A drone's camera pod tilts between two cheeks of a bracket split down the middle. This is the right half. From the tilt axis: x outward from the split, y rearward, z up.

- Pod: side at x 11.9 with a 6.2 mm bearing bore; it weighs 10 g. A 1.6 mm square lug, its middle 6 mm above the axis and 0.8 mm ahead of it when level, reaches x 13.7. Stop it about 4° beyond each end of a 90° downward tilt.
- A 10 N side push must not unseat the pod.
- Left half: 1.4 mm screw at y 26.7, z −4.2, in a 3.05 mm socket 0.8 mm deep; 1.6 mm locating hole at y 26.7, z 2.6.
- Body: a notch 6.7 mm to each side from y 31, roof at z 1.6, with a 1.7 mm screw from below at x 3.4, y 34.8.
- A 1.2 mm camera lead and three 0.5 mm servo wires run hidden from pod to body.

The pod needs a bearing that also lets wires through, so the cheek carries a hollow stub, 6.0 mm outside and 4.0 mm inside. A 2.2 mm slot along it lets the leads be laid in from the side.

The stub reaches 3 mm into the pod. A 10 N push spreads the yoke by an estimated 1.5 mm, and the pod has 0.4 mm of side gap, so about 1 mm stays engaged; this is to be tested.

The half is moulded in PC-ABS, which springs without cracking. It is a shell with 1.2 mm walls, open toward the split, so it draws sideways and hides the wires. Two pegs in the cheek stop the pod's lug, about 4° above level and 4° past straight down. The lower peg's middle is 6.9 mm from the tilt axis, ahead of it and 27° below. It meets the lug's front face, which is 1.6 mm ahead of the axis when level, so with the peg's 1.1 mm radius the pod stops at 90° + 27° − asin(2.7/6.9) = 94°. A peg only 2° lower, about 0.24 mm, lets it run to 96°, 2° more than asked. The left half's designer is asked to move its lower peg up by the same 2°, so that the pod's lugs stop together on both sides.

At the split, a 3 mm spigot round the screw pilot and a 1.5 mm dowel line up the halves. Behind, a shank open below enters the body's notch with 0.1 mm at the side, and a slot in its roof takes the screw.

The model, in CadQuery:

```python
"""Right camera bracket. Its cheek has the slotted stub that the pod turns on.

The origin is the drone's: the split is at x = 0 and the tilt axis at y = -63, z = 26.
The half is built on +x and mirrored at the end, so outward is -x in the result.
"""

import math
import cadquery as cq

WALL, THIN = 1.2, 1.0
DRAFT, TALL_DRAFT, SHUT_DRAFT = 1, 0.6, 3
SHELL_SCREW = dict(d=1.7, pilot=1.35, clear=2.0, recess=3.7, boss=3.8, head=3.2, high=1.4)
SMALL_SCREW = dict(d=1.4, pilot=1.1, clear=1.7, recess=3.1, boss=3.2, head=2.7, high=1.15)
RUN = 0.2
FRONT_WALL = -32
BRACKET_SCREW = (3.4, -28.2)
TILT_Y, TILT_Z, TILT_RANGE = -63, 26, 90
POD = [(10.2, -17.2, 3), (11.9, -1, 20), (11.9, 12.8, 3)]  # half outline about the tilt axis: x, z, radius
POD_BORE = 6.2
PILOT_D, PILOT_H, DOWEL_D, DOWEL_H = 3, 0.8, 1.5, 1.2  # spigots round the screws, and dowels, line the halves up
CHEEK_D, CHEEK_IN, CHEEK_OUT = 17.8, 12.3, 18.4
YOKE_Z, YOKE_Y, YOKE_OUT = (20, 30), (-44.8, -39.6), (17.9, 16.9)
BARREL_D, BARREL_Z, YOKE_SCREW, YOKE_DOWEL = 12.4, 25, (-36.3, 21.8), (-36.3, 28.6)
SHANK = dict(half=6.6, wall=1.3, y=(FRONT_WALL - 0.9, -23.8), low=20, roof=26, top=27.6)  # a channel, open below, is screwed to the body
LEAD_WINDOW = (2.9, 22.6, 25.8)  # half width, sill and head
PIVOT_DEPTH = 3  # how far the stub reaches into the pod, against a push on the pod's side
LUG_R = 6
LUG_SPARE = 4


def polar(at, r, angle):
    return at[0] + r * math.cos(math.radians(angle)), at[1] + r * math.sin(math.radians(angle))


def lean(height, draft=DRAFT):
    return abs(height) * math.tan(math.radians(draft))


def prism(y0, y1, z0, z1, x0, x1, draft=DRAFT):
    """A rectangle in y and z raised from x0 to x1, narrowing by the draft."""
    width, height, narrowing = y1 - y0, z1 - z0, 2 * lean(x1 - x0, draft)
    return (
        cq.Workplane("YZ", origin=(x0, (y0 + y1) / 2, (z0 + z1) / 2))
        .rect(width, height)
        .workplane(offset=x1 - x0)
        .rect(width - narrowing, height - narrowing)
        .loft(ruled=True)
    )


def round_off(at, steps):
    """A round feature along x at (y, z), revolved through steps (diameter, x)."""
    profile = [(steps[0][1], 0), *((x, d / 2) for d, x in steps), (steps[-1][1], 0)]
    return cq.Workplane("XY", origin=(0, *at)).polyline(profile).close().revolve(360, (0, 0, 0), (1, 0, 0))


def post(at, d, x0, x1, draft=DRAFT):
    """A boss or hole from x0 to x1, narrowing by the draft."""
    return round_off(at, [(d, x0), (d - 2 * lean(x1 - x0, draft), x1)])


def pilot(at, screw, face, depth):
    """The blind hole of a thread-forming screw, with a lead-in."""
    return round_off(at, [(screw["pilot"] + 0.4, face), (screw["pilot"], face + math.copysign(0.2, depth)), (screw["pilot"], face + depth)])


def dowel(at, face, way):
    return round_off(at, [(DOWEL_D, face), (DOWEL_D - 0.03, face + way * (DOWEL_H - 0.2)), (DOWEL_D - 0.4, face + way * DOWEL_H)])


def yoke_arm(x, inset, slope=0):
    """The outline of the yoke's arm, moved in by inset, sloping along y from x at y = 0."""
    y0, y1 = TILT_Y + inset, YOKE_Y[1] - inset
    z0, z1 = YOKE_Z[0] + inset, YOKE_Z[1] - inset
    r = max(1.5 - inset, 0.2)
    k = math.hypot(1, slope)  # length along the slope for each mm of y
    return (
        cq.Workplane(cq.Plane(origin=(x, 0, 0), xDir=(slope, 1, 0), normal=(1, -slope, 0)))
        .moveTo(y0 * k, z0)
        .lineTo((y1 - r) * k, z0)
        .tangentArcPoint((y1 * k, z0 + r), relative=False)
        .lineTo(y1 * k, z1 - r)
        .tangentArcPoint(((y1 - r) * k, z1), relative=False)
        .lineTo(y0 * k, z1)
        .close()
        .val()
    )


def crossbar_end(x, y0, inset, corner):
    """A section of the yoke's crossbar at x, moved in by inset."""
    end = cq.Sketch().rect(YOKE_Y[1] - y0 - 2 * inset, YOKE_Z[1] - YOKE_Z[0] - 2 * inset)
    if corner:
        end = end.vertices().fillet(corner - inset)
    return end.moved(cq.Location(cq.Vector((y0 + YOKE_Y[1]) / 2, sum(YOKE_Z) / 2, x)))


def bracket(wall=0):
    """The left half of the camera bracket, in place, or, with wall, the room inside it."""
    past = 0.5 * bool(wall)
    barrel = (
        cq.Workplane("XZ", origin=(0, FRONT_WALL - 0.2 - wall, BARREL_Z))
        .circle(BARREL_D / 2 - wall)
        .extrude(FRONT_WALL - YOKE_Y[1] + 2.9 - wall)
        .intersect(prism(YOKE_Y[1] - 3 + wall, FRONT_WALL - 0.2 - wall, wall, 50 - wall, -past, 8))
    )
    cheek = round_off((TILT_Y, TILT_Z), [(CHEEK_D - 2 * wall, CHEEK_IN - past), (CHEEK_D - 0.2 - 2 * wall, CHEEK_OUT - 1.2 - 0.4 * wall), (CHEEK_D - 2.6 - wall, CHEEK_OUT - wall)])
    slope = (YOKE_OUT[1] - YOKE_OUT[0]) / (YOKE_Y[1] - TILT_Y)
    outer = YOKE_OUT[0] - slope * TILT_Y
    arm = cq.Solid.makeLoft(
        [
            yoke_arm(CHEEK_IN - past, wall + 0.2),
            yoke_arm(outer - 0.7 - 0.5 * wall, wall + 0.3, slope),
            yoke_arm(outer - wall, 0.9 + 0.6 * wall, slope),
        ],
        True,
    )
    taper = lean(CHEEK_IN + 0.5, TALL_DRAFT)
    ahead = 0 if wall else 2 * taper  # the crossbar's front face is drawn toward the middle
    corner = 0 if wall else 1.5
    crossbar = (
        cq.Workplane("YZ")
        .placeSketch(
            crossbar_end(-past, YOKE_Y[0], wall, corner),
            crossbar_end(CHEEK_IN + 0.5, YOKE_Y[0] - ahead, wall + taper, corner),
        )
        .loft(ruled=True)
    )
    return barrel.union(cheek).union(cq.Workplane(obj=arm)).union(crossbar)


def shank_side():
    """The wall of the shank: deep at the barrel, shallow behind the screws."""
    (start, end), low = SHANK["y"], SHANK["low"]
    return [(start, low), (FRONT_WALL + 2.2, low), (end, SHANK["roof"] - 1.5), (end, SHANK["top"]), (start, SHANK["top"])]


def bracket_half():
    room = bracket(WALL)
    for z in (TILT_Z - 9, TILT_Z + 1.8):  # the crossbar's front wall runs on as a rib
        room = room.cut(prism(YOKE_Y[0], YOKE_Y[0] + WALL, z, z + 7.2, 0, CHEEK_OUT, -TALL_DRAFT))
    half = bracket().cut(room)

    # ways of the camera's leads, and the shank with the slot of its screw
    half = half.cut(prism(YOKE_Y[0] - 1, YOKE_Y[0] + 2, TILT_Z - 1.8, TILT_Z + 1.8, -0.5, CHEEK_IN + 1, TALL_DRAFT))
    clear = SHELL_SCREW["clear"]
    shank = (
        cq.Workplane("YZ")
        .polyline(shank_side())
        .close()
        .extrude(SHANK["half"], taper=TALL_DRAFT)
        .cut(prism(SHANK["y"][0] + WALL, 0, 0, SHANK["roof"], 0, SHANK["half"] - SHANK["wall"], TALL_DRAFT))
        .cut(prism(BRACKET_SCREW[1] - clear / 2, BRACKET_SCREW[1] + clear / 2, SHANK["roof"] - 2.5, SHANK["roof"] + 2.5, BRACKET_SCREW[0] + clear / 2, 0, -SHUT_DRAFT))
    )
    half = half.union(shank)
    half = half.cut(prism(FRONT_WALL - 2, FRONT_WALL + 1, *LEAD_WINDOW[1:], -0.5, LEAD_WINDOW[0]))

    bosses = (
        post(YOKE_SCREW, SMALL_SCREW["recess"] + 2 * THIN - 0.2, 0, 8, -TALL_DRAFT)
        .union(post(YOKE_DOWEL, DOWEL_D + 2 * THIN, 0, 8, -TALL_DRAFT))
        .intersect(bracket(WALL / 2))
    )
    half = half.union(bosses)
    for angle in (90 - LUG_SPARE - 9, 90 + TILT_RANGE + LUG_SPARE + 23):  # tilt stops
        half = half.union(post(polar((TILT_Y, TILT_Z), LUG_R + 0.9, angle), 2.2, CHEEK_IN + 0.2, CHEEK_OUT - 0.7, -TALL_DRAFT))
    return half


tip, d = POD[1][0] - PIVOT_DEPTH, POD_BORE - RUN
half = (
    bracket_half()
    .union(round_off((TILT_Y, TILT_Z), [(d - 0.6, tip), (d, tip + 0.3), (d, CHEEK_IN - 0.2), (d + 1.2, CHEEK_IN - 0.2), (d + 1.4, CHEEK_OUT - 0.7)]))
    .cut(post((TILT_Y, TILT_Z), d - 2 * THIN, tip, CHEEK_OUT - WALL))
    .cut(prism(TILT_Y, TILT_Y + 5, TILT_Z - 1.1, TILT_Z + 1.1, tip, CHEEK_OUT - WALL))
    .union(dowel(YOKE_DOWEL, 0, -1))
    .union(post(YOKE_SCREW, PILOT_D, 0, -PILOT_H))
    .cut(pilot(YOKE_SCREW, SMALL_SCREW, -PILOT_H, 3.6))
)

result = half.mirror("YZ")
```
